This part joins a tractor's tie rod to a ball stud and holds the socket's inner pieces. Heights are from the point where the upright socket axis crosses the shank's axis.

- Tube: 1-1/8-12 UNF right hand, at least 50 mm of full thread, shank end at 103 mm.
- Ball: 35.92 mm, centre at +8. Its neck is 21 mm thick at +24.5, with a 4 mm radius into the ball. It turns freely and tilts 20° every way.
- Below the ball: a sliding cup, 41.96 mm, top at +7, rising up to 1.95 mm with wear.
- Cover: 46.7 mm across, 4.76 thick, underside at -21, outer edge radius 1.2. Hold it for good.
- Steering arm: underside at +32, tilting with the stud; leave 3 mm for a rubber skirt with a 58.8 mm mouth.
- Grease arrives round the ball's equator and must reach the neck.
- Loads: 15 kN along the shank, 10 kN up, 5 kN down on the cover.
- Outdoors; 50,000 a year. Our thread roller takes only small straight blanks.

A shank growing sideways out of a barrel suits a drop forging, and 50,000 a year pays for the dies. I take C45, normalised, parted through the shank's axis with draft both ways. The thread is cut. At 15 kN its root sees about 98 MPa, including the bending from the ball's 8 mm offset.

The upper seat is cut straight into the forging at 36 mm, induction hardened and ground. Above it the throat has a 3.96 mm radius, placed so that the neck nests on it at 20°. It opens to 30.6 mm, so the ball cannot pass. Four grooves carry grease up the seat, 45° off the shank's line, where the pressure is lower.

The bore is ground to 42 mm for the cup. The cover lies on a step in a 47 mm recess, and a 1.5 mm lip is rolled round its edge. That stretches the lip 38%, so it stays unhardened. The head's top is 57 mm across at +20.5, which leaves the skirt its 3 mm at full tilt.

CAD program (FreeCAD, mm):

```python
"""Housing. rolled=False gives it as machined, with the lip standing straight."""

import FreeCAD as App
import Part
from FreeCAD import Vector
from math import atan2, copysign, cos, hypot, radians, sin, sqrt, tan

INCH = 25.4
SWING = 20  # of the stud from upright, every way
HEAD_D = 61  # at the flash line
HEAD_TOP, HEAD_BOTTOM = 20.5, -19
HEAD_TOP_D, HEAD_BOTTOM_D, HEAD_EDGE = 57, 55.5, 2
FLASH, FLASH_H = 0.25, 1.5  # the flash line stands proud of the barrel
BAND_H, BAND_DRAFT = 7.5, 3.5  # band left by the trimming die
ROOT_D, ROOT_BLEND = 32, 3  # the shank as forged, and its blend into the head
SHANK_D = 1.125 * INCH
SHANK_THREAD_X, SHANK_END = 35, 103
SHANK_NECK_D, SHANK_NECK_R, SHANK_NECK_X = 27.2, 5, 33.5
SHANK_TIP_D, SHANK_TIP_L = 24.5, 5
ROOT_X = SHANK_NECK_X - sqrt(SHANK_NECK_R**2 - (SHANK_NECK_R - (ROOT_D - SHANK_NECK_D) / 2) ** 2)
LIP_D, LIP_H, LIP_EDGE, LIP_ROOT = 50, 3.5, 2.7, 0.8
LIP_T, LIP_MOUTH_D = 1.5, 41
LIP_STRAIGHT_H = 5.4  # before it is rolled
BALL_Z = 8  # height of the ball's centre
SEAT_D, SEAT_EDGE = 36, 0.3
GALLERY_H = 2  # ring of grease round the ball's equator, between seat and cup; the cup rises into it with wear
SEAT_GROOVE = (3 / 8 * INCH, 0.6, 45)  # diameter and depth of four grease grooves, and their angle off the rod's line
BORE_D, BORE_TOP, BORE_CORNER = 42, BALL_Z + GALLERY_H / 2, 0.8
STEP_D, STEP_CORNER = LIP_D - 2 * LIP_T, 0.4
COVER_T = 4.76
COVER_EDGE = LIP_EDGE - LIP_T
COVER_Z = HEAD_BOTTOM - LIP_H + LIP_T
STEP_Z = COVER_Z + COVER_T
BALL_D = SEAT_D - 0.08
NECK_D = 21
NECK_R = 4
NECK_X = NECK_D / 2 + NECK_R  # centre of the neck's radius
NECK_Z = sqrt((BALL_D / 2 + NECK_R) ** 2 - NECK_X**2)
THROAT_ANGLE = atan2(NECK_Z, NECK_X) - radians(SWING)
THROAT_CENTRE = Vector(cos(THROAT_ANGLE), 0, sin(THROAT_ANGLE)) * (BALL_D / 2 + NECK_R)
THROAT_R = THROAT_CENTRE.Length - SEAT_D / 2
SEAT_TOP = THROAT_CENTRE * (SEAT_D / 2 / THROAT_CENTRE.Length)

ORIGIN = Vector(0, 0, 0)
X_AXIS, Y_AXIS, Z_AXIS = Vector(1, 0, 0), Vector(0, 1, 0), Vector(0, 0, 1)


def at(x, z):
    """A point of the XZ plane."""
    return Vector(x, 0, z)


def lines(*points):
    """The edges of an open polygon."""
    return Part.makePolygon(list(points)).Edges


def sagitta_arc(start, end, sagitta):
    """Arc in the XZ plane; it bulges to the left of its way, or to the right if sagitta < 0."""
    chord = end - start
    left = Vector(-chord.z, 0, chord.x) * (1 / chord.Length)
    return Part.Arc(start, (start + end) * 0.5 + left * sagitta, end).toShape()


def radius_arc(start, end, radius):
    """The same from a radius, with the sign of the sagitta."""
    half = (end - start).Length / 2
    sagitta = abs(radius) - sqrt(radius**2 - half**2)
    return sagitta_arc(start, end, copysign(sagitta, radius))


def revolve(edges, axis):
    """Solid of revolution from a closed profile."""
    return Part.Face(Part.Wire(edges)).revolve(ORIGIN, axis, 360)


def round_top(shape, radius):
    """Fillet the topmost edge."""
    return shape.makeFillet(radius, [max(shape.Edges, key=lambda e: e.CenterOfMass.z)])


def on_sphere(d, r=None, z=None):
    """The point (r, z) of a sphere about the origin, from either of the two."""
    return (sqrt(d * d / 4 - z * z), z) if r is None else (r, sqrt(d * d / 4 - r * r))


def groove_path_r(seat_d, d, depth):
    """Radius of a grease groove's centre line about the ball's centre."""
    return seat_d / 2 + depth - d / 2


def make_grooves(seat_d, d, depth, angle):
    """Two crossed rings, which cut four grooves into a seat."""
    path_r = groove_path_r(seat_d, d, depth)
    # the outer half of the section is all that reaches the seat
    low, high = Vector(path_r, -d / 2, 0), Vector(path_r, d / 2, 0)
    section = [Part.Arc(low, Vector(path_r + d / 2, 0, 0), high).toShape()] + lines(high, low)
    ring = revolve(section, Y_AXIS)
    return [ring.rotated(ORIGIN, Z_AXIS, angle + turn) for turn in (0, 90)]


def make_head(shank_end):
    """The forged barrel, with the shank as forged."""
    slope = tan(radians(BAND_DRAFT))
    band_top_r = HEAD_D / 2 - BAND_H * slope
    # the belly leaves the flash line at the band's draft
    inset = (HEAD_D - HEAD_BOTTOM_D) / 2
    half_turn = atan2(inset, -HEAD_BOTTOM) - radians(BAND_DRAFT)
    belly_sagitta = hypot(inset, HEAD_BOTTOM) / 2 * tan(half_turn / 2)

    # the band's seam lies inside the shank, those of crown and belly at the back
    crown = Part.makeCone(band_top_r, HEAD_TOP_D / 2, HEAD_TOP - BAND_H, Vector(0, 0, BAND_H))
    crown = round_top(crown, HEAD_EDGE).rotated(ORIGIN, Z_AXIS, 180)
    band = Part.makeCone(HEAD_D / 2, band_top_r, BAND_H)
    belly_top, belly_bottom = at(HEAD_D / 2, 0), at(HEAD_BOTTOM_D / 2, HEAD_BOTTOM)
    belly = revolve(
        [sagitta_arc(belly_top, belly_bottom, belly_sagitta)]
        + lines(belly_bottom, at(0, HEAD_BOTTOM), at(0, 0), belly_top),
        Z_AXIS,
    ).rotated(ORIGIN, Z_AXIS, 180)
    barrel = crown.fuse(band).fuse(belly)

    shank = Part.makeCylinder(ROOT_D / 2, shank_end, ORIGIN, X_AXIS)
    head = barrel.fuse(shank)
    # barrel and shank meet in the only free curves
    head = head.makeFillet(ROOT_BLEND, [e for e in head.Edges if isinstance(e.Curve, Part.BSplineCurve)])
    flash_line = revolve(
        lines(
            at(HEAD_D / 2 - FLASH, -FLASH_H / 2),
            at(HEAD_D / 2 + FLASH, 0),
            at(HEAD_D / 2 - FLASH, FLASH_H / 2),
            at(HEAD_D / 2 - FLASH, -FLASH_H / 2),
        ),
        Z_AXIS,
    )
    return head.fuse(flash_line)


rolled = True

lip_end = HEAD_BOTTOM - (LIP_H if rolled else LIP_STRAIGHT_H)

# what is turned off the shank
root = at(ROOT_X, ROOT_D / 2)
neck = at(SHANK_NECK_X, SHANK_NECK_D / 2)
turned_off = revolve(
    [radius_arc(root, neck, -SHANK_NECK_R)]
    + lines(
        neck,
        at(SHANK_THREAD_X, SHANK_D / 2),
        at(SHANK_END - SHANK_TIP_L, SHANK_D / 2),
        at(SHANK_END, SHANK_TIP_D / 2),
        at(SHANK_END, HEAD_TOP),
        at(ROOT_X, HEAD_TOP),
        root,
    ),
    X_AXIS,
)

# bore and the cover's step
bore = round_top(
    Part.makeCylinder(BORE_D / 2, BORE_TOP - HEAD_BOTTOM, Vector(0, 0, HEAD_BOTTOM)),
    BORE_CORNER,
)
step = round_top(
    Part.makeCylinder(STEP_D / 2, STEP_Z - HEAD_BOTTOM, Vector(0, 0, HEAD_BOTTOM)),
    STEP_CORNER,
)

# seat and throat
throat_top = THROAT_CENTRE.z + THROAT_R
seat_bottom = at(*on_sphere(SEAT_D, z=GALLERY_H / 2 + SEAT_EDGE))
throat_end = at(THROAT_CENTRE.x, throat_top)
seat = revolve(
    [
        radius_arc(seat_bottom, SEAT_TOP, -SEAT_D / 2),
        radius_arc(SEAT_TOP, throat_end, THROAT_R),
    ]
    + lines(
        throat_end,
        at(0, throat_top),
        at(0, GALLERY_H / 2),
        at(SEAT_D / 2 + SEAT_EDGE, GALLERY_H / 2),
        seat_bottom,
    ),
    Z_AXIS,
)
# turned so that its seam falls into a groove
seat = seat.rotated(ORIGIN, Z_AXIS, SEAT_GROOVE[2]).translated(Vector(0, 0, BALL_Z))

housing = make_head(SHANK_END).cut(turned_off).cut(bore).cut(step).cut(seat)
for groove in make_grooves(SEAT_D, *SEAT_GROOVE):
    housing = housing.cut(groove.translated(Vector(0, 0, BALL_Z)))

lip_side = at(LIP_D / 2, HEAD_BOTTOM - LIP_ROOT)
lip_root = at(LIP_D / 2 + LIP_ROOT, HEAD_BOTTOM)
lip = [radius_arc(lip_side, lip_root, LIP_ROOT)]
if rolled:
    cover_side = at(STEP_D / 2, COVER_Z + COVER_EDGE)
    cover_bottom = at(STEP_D / 2 - COVER_EDGE, COVER_Z)
    lip_bottom = at(LIP_D / 2 - LIP_EDGE, lip_end)
    lip += lines(lip_root, at(STEP_D / 2, HEAD_BOTTOM), cover_side)
    lip += [radius_arc(cover_side, cover_bottom, COVER_EDGE)]
    lip += lines(cover_bottom, at(LIP_MOUTH_D / 2, COVER_Z), at(LIP_MOUTH_D / 2, lip_end), lip_bottom)
    lip += [radius_arc(lip_bottom, lip_side, -LIP_EDGE)]
else:
    lip += lines(
        lip_root,
        at(STEP_D / 2, HEAD_BOTTOM),
        at(STEP_D / 2, lip_end),
        at(LIP_D / 2, lip_end),
        lip_side,
    )
lip = revolve(lip, Z_AXIS)

result = housing.fuse(lip).removeSplitter()
Part.show(result)
```
